- Holds a rod antenna upright beside a robot's housing, together with a second clamp 71 mm away on the same rod.
- Datum: the face of a spacer block on the housing wall.
- Antenna: metal ferrule 24 mm across, its axis 23.5 mm from the datum.
- Wall: two M4 threads, 17 mm either side of the antenna's axis, behind the 12.7 mm spacer.
- Load: people grab the rod. A pull of 50 N at its tip, 213 mm above the upper clamp, puts 50 × (213 + 71) / 71 = 200 N on that clamp.
- The antenna must come out for transport with one common key, without loose small parts.
- Outdoors in showers at times. 480 a year.

At 480 a year of one constant section, an extrusion pays: each clamp is a 24 mm slice, sawn off, bored, drilled and slit. 6063 extrudes cleanly, and anodising suits it outdoors. The bore can't stay as extruded: at this size it strays by about 0.25 mm either way, so 24.1 mm could come out as 23.85 mm and refuse the 24 mm ferrule. The die therefore leaves it at 23 mm, and each slice is bored to 24.1 mm before it is slit.

The section is 46 × 43.5 mm with a 24.1 mm bore. A 2 mm slit opens the bore to one side only. Both M4 × 60 screws run right through clamp and spacer into the wall. The one that crosses the slit draws the bore shut on the ferrule, so fixing and gripping need no extra screws. Slackening that one screw frees the rod while the other keeps the clamp on the wall.

The screws stand 17 mm from the axis, which leaves 2.7 mm of metal between bore and screw hole. The outer wall is 8 mm thick, and 11.4 mm lies between bore and spacer, so 200 N hardly strains either.

The part in CadQuery (millimetres):

```python
"""Antenna clamp. A slit collar; the antenna lies along y, and the screw across the slit draws it shut."""

import cadquery as cq

CLEAR = {3: 3.4, 4: 4.5, 5: 5.5, 6: 6.6, 8: 9.0}  # ISO 273, medium

FERRULE_D = 24
CLAMP = (46, 24, 43.5)
CLAMP_AXIS = 23.5
CLAMP_SLIT = 2
CLAMP_SCREW_Y = 17

CLAMP_SCREWS = [(-CLAMP_SCREW_Y, 0), (CLAMP_SCREW_Y, 0)]

bore = (
    cq.Workplane("XZ", origin=(0, 0, CLAMP_AXIS))
    .circle(FERRULE_D / 2 + 0.05)
    .extrude(CLAMP[1], both=True)
)
slit = cq.Workplane("XY", origin=(0, 0, CLAMP_AXIS)).box(
    CLAMP[0], CLAMP[1], CLAMP_SLIT, centered=(False, True, True)
)
screw_holes = (
    cq.Workplane("XY")
    .pushPoints(CLAMP_SCREWS)
    .circle(CLEAR[4] / 2)
    .extrude(CLAMP[2])
)

clamp = (
    cq.Workplane("XY")
    .box(*CLAMP, centered=(True, True, False))
    .edges("|Y")
    .fillet(2)
    .cut(bore)
    .cut(slit)
    .cut(screw_holes)
)

result = clamp
```
